One of two arms that carry a tilting antenna panel beside an aluminium turntable; this one alone locates the panel sideways. Positions are x forward and z up, in mm, from the turntable's axis and mounting face. The turntable's flat side spans x -19 to 60 and z 23 to 58, with M4 threads at x 4, 25 and 46, z 38 and 54, and 4 mm dowels at (-8, 42) and (55, 42). The pivot is at (150, 116): two bearings of 12 x 21 x 5 mm side by side, put in from the panel's side and held there by a plate with three M2 screws on a 13.8 mm radius. A 21 mm shaft cap, 2 mm thick, turns at the outer end, flush with the arm. Landing brings 165 N down, turns 55 N sideways. A sling pulls 100 N from the top edge at x 80. Yearly need: 40.

The sideways load bends the arm over 121 mm from its front bolts, so thickness counts. I take 14 mm plate of 7075 and mill pockets 6 mm deep from outside, which leaves an 8 mm floor between ribs. The floor alone, 34 mm wide, sees 55 x 121 / (34 x 8^2 / 6) = 18 MPa. The landing load acts in the arm's plane and gives less.

The outline is a foot for the six bolts, a rising beam with a gusset, and a boss of 17 mm radius round the pivot. One dowel has a round hole and the other a slot, so their spacing needn't match exactly. Two M3 jacking holes at the heel push the arm off them.

The bearing seat is 9.7 mm deep for 10 mm of bearings, so the plate bears on them and not on the arm. A lip with an 18.5 mm bore backs them, and a 22 mm recess clears the cap. The sling's M4 thread sits in the middle of the floor's thickness. The arm is tumbled at the end, for the pockets' rims.

The model, in build123d:

```python
"""Near arm. Holds the panel along its axis. Here x is the brief's x and y is its z, from the same datum; z points outward from the turntable's flat side."""

from math import asin, atan2, cos, degrees, dist, radians, sin
from build123d import *

PIVOT_X, PIVOT_Z = 150, 116  # the elevation axis, from the azimuth axis and the mounting face
PITCH = {2: 0.4, 2.5: 0.45, 3: 0.5, 4: 0.7, 5: 0.8, 6: 1}
CLEAR = {2: 2.4, 2.5: 2.9, 3: 3.4, 4: 4.5, 5: 5.5, 6: 6.6}
LEAD_IN = 0.5
NIP = 0.3  # a clamped bearing ring stands so far proud, so that the clamp bears on it alone
SLOT_FLOAT = 1.5  # one dowel of each pair stands in a slot that is so much longer than wide


def polar(r, angle, centre=(0, 0)):
    return centre[0] + r * cos(radians(angle)), centre[1] + r * sin(radians(angle))


def circle_of(count, r, first=0, centre=(0, 0)):
    return [polar(r, first + 360 * k / count, centre) for k in range(count)]


def grid(xs, ys):
    return [(x, y) for y in ys for x in xs]


def both(size, middle=0):
    return middle - size, middle + size


def slip(d):
    """The reamed hole that goes over a dowel."""
    return round(d + 0.02, 2)


ARM_THICK, ARM_POCKET, ARM_RIB, ARM_BOSS_R = 14, 6, 2.5, 17
ARM_Z, ARM_HEEL_X, ARM_KNEE_X, ARM_HEEL_TOP, ARM_SHOULDER_X = 28, -18, 72, 63, 124
ARM_BOLTS = grid((4, 25, 46), (38, 54))
ARM_DOWELS, ARM_JACKS = [(-8, 42), (55, 42)], [(-12, 35), (-12, 49)]
ARM_FOOT_RIBS, ARM_FOOT_TOP = (15, 36), 60
SLING_X = 80
ARM_BAYS = (17, 40.5, 64, 87.5, 104)  # where the pockets begin, along the beam from the knee
PIVOT_OUTSIDE = 21
PIVOT_WIDTH = 5
PIVOT_SEAT = 2 * PIVOT_WIDTH - NIP
PIVOT_LIP_D = 18.5
CAP_D = 21
CAP_RECESS = 2.5
RETAINER_SCREWS = circle_of(3, 13.8, 90)
DOWN = (Align.CENTER, Align.CENTER, Align.MAX)
X, Y, Z = Vector(1, 0, 0), Vector(0, 1, 0), Vector(0, 0, 1)


def facing(point, way):
    """A place whose z points that way."""
    return Location(Plane(point, x_dir=Y if abs(way.X) > 0.9 else X, z_dir=way))


def on_top(points, z):
    return [Pos(x, y, z) for x, y in points]


def beneath(points, z):
    return [facing((x, y, z), -Z) for x, y in points]


def shifted(points, by):
    return [(x + by[0], y + by[1]) for x, y in points]


def drilled(places, d, depth):
    with Locations(*places):
        Cylinder(d / 2, depth, align=DOWN, mode=Mode.SUBTRACT)


def tapped(places, d, depth, pitch=None):
    """A blind thread, and its core hole two pitches further."""
    pitch = pitch or PITCH[d]
    drilled(places, d, depth)
    drilled(places, round((d - pitch) * 20) / 20, depth + 2 * pitch)


def chamfered(places, d, size=LEAD_IN):
    with Locations(*places):
        Cone(d / 2, d / 2 + size, size, align=DOWN, mode=Mode.SUBTRACT)


def slotted(places, width, depth, play=SLOT_FLOAT):
    """Slots along each place's x."""
    with BuildSketch(mode=Mode.PRIVATE) as slot:
        SlotOverall(width + play, width)
    for place in places:
        extrude(place * slot.sketch, -depth, mode=Mode.SUBTRACT)


def outline(corners, radius=0):
    """A face through corners (x, y), or (x, y, radius) where a corner has a radius of its own."""
    face = Face(Wire.make_polygon([c[:2] for c in corners]))
    for corner in corners:
        if r := corner[2] if len(corner) > 2 else radius:
            face = face.fillet_2d(r, [face.vertices().sort_by_distance(corner[:2])[0]])
    return face if face.normal_at().Z > 0 else -face


def window(x0, x1, y0, y1, radius, mode=Mode.ADD):
    with Locations(((x0 + x1) / 2, (y0 + y1) / 2)):
        RectangleRounded(abs(x1 - x0), abs(y1 - y0), radius, mode=mode)


PIVOT = (PIVOT_X, PIVOT_Z)
KNEE = (ARM_KNEE_X, ARM_Z)
BEAM_ANGLE = degrees(atan2(PIVOT_Z - ARM_Z, PIVOT_X - ARM_KNEE_X) - asin(ARM_BOSS_R / dist(PIVOT, KNEE)))


def on_beam(along, across):
    """A point of the arm's rising beam, from the knee."""
    return polar(across, BEAM_ANGLE + 90, polar(along, BEAM_ANGLE, KNEE))


BELOW_BOSS, ABOVE_BOSS = (polar(ARM_BOSS_R, angle, PIVOT) for angle in both(90, BEAM_ANGLE))
SHOULDER = polar((ARM_SHOULDER_X - ABOVE_BOSS[0]) / cos(radians(BEAM_ANGLE)), BEAM_ANGLE, ABOVE_BOSS)
ARM_SLOPE = (SHOULDER[1] - ARM_HEEL_TOP) / (ARM_SHOULDER_X - ARM_HEEL_X)
SLING_WAY = Vector(-ARM_SLOPE, 1, 0).normalized()


def arm_body(seat_depth):
    """An arm with its inner face on z = 0: a foot, a rising beam with a gusset, and the pivot's boss."""
    under_top = lambda x, rib=ARM_RIB: (x, ARM_HEEL_TOP - rib + ARM_SLOPE * (x - ARM_HEEL_X))
    rim, row = ARM_Z + ARM_RIB, 25
    with BuildPart() as arm:
        with BuildSketch():
            add(outline([(ARM_HEEL_X, ARM_Z, 1.5), (*KNEE, 2), BELOW_BOSS, ABOVE_BOSS, (*SHOULDER, 12), (ARM_HEEL_X, ARM_HEEL_TOP, 4)]))
            with Locations(PIVOT):
                Circle(ARM_BOSS_R)
        extrude(amount=ARM_THICK)
        with BuildSketch(Plane.XY.offset(ARM_THICK)):
            first, second = ARM_FOOT_RIBS
            window(ARM_HEEL_X + ARM_RIB, first - 1, rim, ARM_FOOT_TOP, 2.5)
            window(first + 1, second - 1, rim, ARM_FOOT_TOP, 2.5)
            foot_end = ARM_BAYS[0] - ARM_RIB
            add(outline([(second + 1, rim), (ARM_KNEE_X - 1, rim), on_beam(foot_end, ARM_RIB), (62.5, ARM_FOOT_TOP), (second + 1, ARM_FOOT_TOP)], 2.5))
            for k, (start, end) in enumerate(zip(ARM_BAYS, ARM_BAYS[1:])):
                end, across = end - ARM_RIB, (row, row, row + 3, 2 * ARM_BOSS_R - 4)[k]
                add(outline([on_beam(start, ARM_RIB), on_beam(end, ARM_RIB), on_beam(end, across), on_beam(start, across)], 2.5))
            add(outline([(-6, ARM_FOOT_TOP + 2), (60, ARM_FOOT_TOP + 2), under_top(52)], 2.5))
            add(outline([under_top(55), on_beam(15.5, row + ARM_RIB), on_beam(46, row + ARM_RIB), under_top(80)], 2.5))
            add(outline([under_top(83), on_beam(48.5, row + ARM_RIB + 3), on_beam(88, row + ARM_RIB + 3)], 2.5))
        extrude(amount=-ARM_POCKET, mode=Mode.SUBTRACT)
        floor = ARM_THICK - ARM_POCKET
        drilled(on_top(ARM_BOLTS, floor), CLEAR[4], floor)
        drilled(on_top(ARM_DOWELS[:1], floor), slip(4), floor)
        slotted(on_top(ARM_DOWELS[1:], floor), slip(4), floor)
        tapped([Location(Plane((*under_top(SLING_X, 0), floor / 2), z_dir=SLING_WAY))], 4, 9)
        drilled(on_top(ARM_JACKS, floor), 3, floor)
        drilled(on_top([PIVOT], ARM_THICK), PIVOT_LIP_D, ARM_THICK)
        drilled(on_top([PIVOT], ARM_THICK), CAP_D + 1, CAP_RECESS)
        drilled(beneath([PIVOT], 0), PIVOT_OUTSIDE, seat_depth)
        chamfered(beneath([PIVOT], 0), PIVOT_OUTSIDE, 0.3)
    return arm.part


with BuildPart() as arm:
    add(arm_body(PIVOT_SEAT))
    tapped(beneath(shifted(RETAINER_SCREWS, PIVOT), 0), 2, 5)

result = arm.part
```
